Design the wheel that turns a watch's winding motion through a right angle, 20 a year. Heights are from the main plate's face. It runs on a fixed post 1.96 across. The driving pinion has 10 teeth of module 0.3 and lies on a horizontal axis 1.43 below the face; its teeth rise to 0.37 above it, between 2.09 and 2.52 mm from the post's axis. A second wheel, 0.25 thick with a 2.8 bore, must be fixed on top with its underside at 0.42, and carries the motion on. Another wheel's teeth come within 2.70 of the post's axis at the same height, and a loose wheel lies above from 0.72. The torque is 12 N mm at full wind.

The pinion's teeth come up from below into the gaps of a plain spur wheel, so the wheel's teeth must reach over the pinion's whole face, out to 2.52. Fifteen teeth of module 0.3 have a tip radius of 2.55. Fourteen would reach only 2.40, and sixteen would touch the neighbour at 2.70.

Teeth with the usual BACKLASH of 0.02 would be too thick for the pinion's inner end: at 2.09 from the axis the gap would be 0.39 wide, but the pinion's tooth is 0.46 wide where it enters, so the two would jam. The teeth are therefore 0.10 thinner, with a BACKLASH of 0.12; the gap is 0.49 there, which leaves the pinion's tooth 0.03 of play, and the tips are still 0.06 wide.

The toothed part is 0.4 high, starting 0.02 above the plate. Above it a hub 2.83 across takes the second wheel in a press fit and ends at 0.69, just under the loose wheel. The bore is 2.0, for 0.04 of play on the post, and leaves 0.41 of wall inside the press.

At a radius of 2.3 the teeth carry 12 / 2.3 = 5 N on small contacts, so it is 420 steel: turned, hobbed, hardened and polished.

The part in CadQuery (millimetres):

```python
"""Crown wheel. The winding pinion meshes with it from below. The main plate's face lies at z = 8.1."""

from math import acos, cos, degrees, pi, radians, sin, tan
import cadquery as cq


def polar(r, angle):
    return r * cos(radians(angle)), r * sin(radians(angle))


MODULE, PRESSURE, BACKLASH = 0.3, radians(20), 0.12  # 0.3 is the finest hob's module; thin teeth let the pinion in at its inner end
CROWN_WHEEL = (15, 0, MODULE)


def tip(gear):
    return gear[2] * (gear[0] / 2 + gear[1] + 1)


def root(gear):
    return gear[2] * (gear[0] / 2 + gear[1] - 1.25)


END = 0.03
TIGHT = 0.01
Z_WIND = 8.12
Z_UPPER_CROWN = 8.52
Z_SET = 8.82
CROWN_HUB = 2.8


def teeth(gear, z):
    """Involute teeth, the first one on +x."""
    count, shift, module = gear
    pitch = module * count / 2
    base = pitch * cos(PRESSURE)
    low, high = max(base, root(gear)), tip(gear)
    middle = (low + high) / 2

    def flank(r, side, k):
        roll = acos(min(1, base / r))
        half = (module * (pi / 2 + 2 * shift * tan(PRESSURE)) - BACKLASH) / (2 * pitch) + tan(PRESSURE) - PRESSURE - tan(roll) + roll
        return polar(r, 360 * k / count + side * degrees(half))

    outline = cq.Workplane("XY", origin=(0, 0, z)).moveTo(*flank(root(gear), -1, 0))
    for k in range(count):
        if k:
            outline = outline.lineTo(*flank(root(gear), -1, k))
        outline = (
            outline.lineTo(*flank(low, -1, k))
            .threePointArc(flank(middle, -1, k), flank(high, -1, k))
            .lineTo(*flank(high, 1, k))
            .threePointArc(flank(middle, 1, k), flank(low, 1, k))
            .lineTo(*flank(root(gear), 1, k))
        )
    return outline.close()


hub = (
    cq.Workplane("XY", origin=(0, 0, Z_WIND))
    .circle((CROWN_HUB + 3 * TIGHT) / 2)
    .extrude(Z_SET - END - Z_WIND)
)

result = (
    teeth(CROWN_WHEEL, Z_WIND)
    .extrude(Z_UPPER_CROWN - Z_WIND)
    .union(hub)
    .faces(">Z")
    .workplane(origin=(0, 0, 0))
    .hole(2)
)
```
